- Purpose: keep a ball bearing's outer ring in its seat, on the input shaft of a robot's wrist drive.
- Datum: the shaft's axis, at the housing's machined face.
- Bearing: 25 x 47 x 12 mm, its outer face flush with the housing's. Only the outer ring may be touched.
- Through the middle: a turning pulley hub of 32 mm, which widens to 40 mm from 4 mm above the face.
- Housing: three M4 threads, 8 mm deep, on a 32 mm radius at 0°, 120° and 240°.
- Above: the toothed pulley, 90 mm across, turns 6 mm from the face. Screw heads must stay clear of it.
- Beside: two grease plugs with 14 mm collars, on a 54 mm radius at 60° and 300°.
- Axial load: 100 N with shocks.
- Under a closed cover, with belt dust and some grease.
- 200 a year.

Height decides this part: there are 6 mm between housing and pulley. A 2 mm plate under M4 button heads of 2.2 mm takes 4.2 mm and leaves 1.8 mm. Cap heads, 4 mm high, would touch the pulley.

The middle hole is 42 mm. It covers the outer ring by 2.5 mm all round, stays off the inner ring, and leaves 5 mm round the 32 mm hub. The hub's 40 mm part turns 2 mm above the plate.

The outline is a triangle with 24 mm corner radii. Its corners reach 40 mm from the axis, where the screws are. Its sides lie at 32 mm, facing the grease plugs, whose collars begin at 47 mm. The 4.5 mm screw holes keep almost 6 mm of metal outside them.

The load is 33 N per screw, so mild steel S235 is ample. The plate is laser-cut, deburred so that no burr lifts it off the ring, and zinc-plated.

The model, in CadQuery:

```python
"""Bearing retainer. It holds the outer ring of the J5 shaft's bearing."""

import math
import cadquery as cq

M4_CLEAR = 4.5


def outer_shoulder(bearing):
    """The bore of a shoulder that touches only the outer ring of a ball bearing (bore, diameter, width)."""
    return round(bearing[1] - 0.24 * (bearing[1] - bearing[0]))


def polar(r, angle):
    return r * math.cos(math.radians(angle)), r * math.sin(math.radians(angle))


def circle_of(r, count, first=0):
    return [polar(r, first + k * 360 / count) for k in range(count)]


J5_BEARING = (25, 47, 12)

RETAINER_SCREWS = circle_of(32, 3)

result = (
    cq.Workplane("XY")
    .polyline(circle_of(64, 3))
    .close()
    .extrude(2)
    .edges("|Z")
    .fillet(24)
    .faces(">Z")
    .workplane(origin=(0, 0, 0))
    .hole(outer_shoulder(J5_BEARING))
    .pushPoints(RETAINER_SCREWS)
    .hole(M4_CLEAR)
)
```
